On a moored solar raft, a thin aluminium mast stands inside the top of a thicker aluminium post, and this part fills the space between them. The post is 60 mm outside and bored to 54.6 mm. The mast's end is turned to 39.4 mm outside with a 0.5 mm chamfer, is 32 mm inside, and must stand 145 mm below the post's top. Two M8 bolts cross post and mast at right angles to each other, 100 and 33 mm below that top. In a gale the mast brings 220 N m of bending and 600 N downward. It lives in sun and rain, and water should neither run into the post's mouth nor stay in the mast. We need 200 a year.

I turn it from thick-walled acetal tube, which doesn't corrode between the two aluminium tubes and slides in without seizing. Its top stands in the sun, which chalks and cracks plain acetal, so I take a UV-stabilised grade. The outside is 54.4 mm and the bore 39.6 mm, so each fit has 0.2 mm of play and the wall is 7.4 mm.

The mast is held over 155 mm. The peak pressure from bending is about 6 x 220,000 / (39.4 x 155²) = 1.4 MPa, which acetal carries easily. A 5 mm lip at the bottom sets the mast's height. Its 34 mm opening leaves a ring of about 250 mm² under the mast's end, so 600 N gives 2.4 MPa, and water inside the mast can drain.

On top, a 60 mm collar covers the post's rim and slopes in to 48 mm to shed rain. Rain that runs down the mast itself would follow the chamfer at the top of the bore into the 0.2 mm of play, and so into the post. A bead of neutral silicone therefore goes round the mast, over that chamfer, once the bolts are in. It sticks to the mast but hardly to acetal, so it reaches 8 mm out from the mast, past the collar's flat top, and sheds the water onto the slope like a skirt. Two 9 mm cross holes pass the bolts, which also fix the bush.

The part in CadQuery (millimetres):

```python
"""Mast bush, turned from UV-stabilised acetal tube."""

import cadquery as cq

FOOT_Z = 722
BRIDGE_Z = 1125
RAIL_Z = 1192
FIT = 0.1  # play between machined faces
SKIM = 0.6  # turned off or bored out where a tube fits: more than drawn tube to EN 754-7 strays
CLEAR = {3: 3.4, 4: 4.5, 5: 5.5, 6: 6.6, 8: 9, 10: 11, 12: 13.5}  # clearance holes, ISO 273 medium
POST_D, POST_WALL, POST_L = 60, 3, 475
FOOT_FLOOR = 28
POST_Z = FOOT_Z + FOOT_FLOOR
POST_TOP_Z = POST_Z + POST_L
POST_BORE = POST_D - 2 * POST_WALL
MAST_D = 40
MAST_Z = 1080
BUSH_D, BUSH_BORE = POST_BORE + SKIM - 2 * FIT, MAST_D - SKIM + 2 * FIT
BUSH_LIP, BUSH_LIP_D = 5, 34
BUSH_COLLAR, BUSH_COLLAR_D = 10, 48  # once the bolts are in, a skirt of neutral silicone goes round the mast, 8 mm out, over the flat top
ALONG_X, ALONG_Y = "YZ", "XZ"


def half_section(*profiles):
    """The face that is revolved about z; points are (diameter, z)."""
    points = [(d / 2, z) for profile in profiles for d, z in profile]
    return cq.Workplane("XZ").polyline(points).close()


def cross_drill(body, holes, outside):
    """Drills right through a round piece that stands on z; holes are (height, diameter, direction)."""
    for z, d, along in holes:
        body = body.cut(cq.Workplane(along, origin=(0, 0, z)).circle(d / 2).extrude(outside, both=True))
    return body


def tee_holes(origin, *heights):
    """The two M8 bolts pass through post, bush and mast, and so place and clock all of them."""
    return [(z - origin, CLEAR[8], ALONG_X if z == RAIL_Z else ALONG_Y) for z in heights]


BUSH_FLOOR = MAST_Z - POST_TOP_Z
BUSH_OUTSIDE = [(BUSH_D - 2, BUSH_FLOOR - BUSH_LIP), (BUSH_D, BUSH_FLOOR - BUSH_LIP + 1), (BUSH_D, 0), (POST_D, 0), (POST_D, 3), (BUSH_COLLAR_D, BUSH_COLLAR)]
BUSH_INSIDE = [(BUSH_BORE + 2, BUSH_COLLAR), (BUSH_BORE, BUSH_COLLAR - 1), (BUSH_BORE, BUSH_FLOOR), (BUSH_LIP_D, BUSH_FLOOR), (BUSH_LIP_D, BUSH_FLOOR - BUSH_LIP)]
BUSH_HOLES = tee_holes(POST_TOP_Z, BRIDGE_Z, RAIL_Z)

bush = half_section(BUSH_OUTSIDE, BUSH_INSIDE).revolve(360, (0, 0), (0, 1))
bush = cross_drill(bush, BUSH_HOLES, POST_D)

result = bush
```
